A robot arm stands on a welded pedestal. This part is the pedestal's foot and ties it to a concrete floor.

- The pedestal's four walls stand on it as a square box, 535 mm outside and 20 mm thick, centred on the part.
- The floor takes M20 anchors, each good for 30 kN in tension.
- Overturning moment, from any side: 18 kN m in service, and 32 kN m once, if the arm runs into a stop.
- The anchors must be reached from above, outside the box.
- Floor space: 800 × 800 mm.
- Indoors, with coolant mist.
- 1,200 a year.

The crash moment sets both the anchors and the thickness. Four corner anchors 312 mm off the centre lines would each see 32,000 / (2 × 0.441) = 36 kN when the push comes along a diagonal. Four more at the middles of the sides bring that down to 24 kN.

Each anchor bends the plate where it leaves the box. If the load spreads at 45°, the stress is 3F/t²: 181 MPa at 20 mm, below the 225 MPa yield of S235 this thick. At 16 mm it would be 284.

The plate is 700 mm square. That leaves 38 mm from an anchor's centre to the edge and 44 mm to the wall, enough for a washer and a socket. The holes are 24 mm, to forgive drilling in concrete. A 380 mm hole inside the box takes out 18 kg. Everything is a flat outline, so it is laser-cut, then welded and painted with the pedestal.

The model, in CadQuery:

```python
"""Floor plate."""

import cadquery as cq

FLOOR_PLATE = 700
FLOOR_T = 20
FLOOR_HOLE = 380
ANCHOR_AT = 312
ANCHOR_HOLE = 24

result = (
    cq.Workplane("XY")
    .rect(FLOOR_PLATE, FLOOR_PLATE)
    .extrude(FLOOR_T)
    .edges("|Z")
    .fillet(20)
    .cut(
        cq.Workplane("XY")
        .rect(2 * ANCHOR_AT, 2 * ANCHOR_AT, forConstruction=True)
        .vertices()
        .circle(ANCHOR_HOLE / 2)
        .extrude(FLOOR_T)
    )
    .cut(
        cq.Workplane("XY")
        .polarArray(ANCHOR_AT, 0, 360, 4)
        .circle(ANCHOR_HOLE / 2)
        .extrude(FLOOR_T)
    )
    .cut(cq.Workplane("XY").circle(FLOOR_HOLE / 2).extrude(FLOOR_T))
)
```
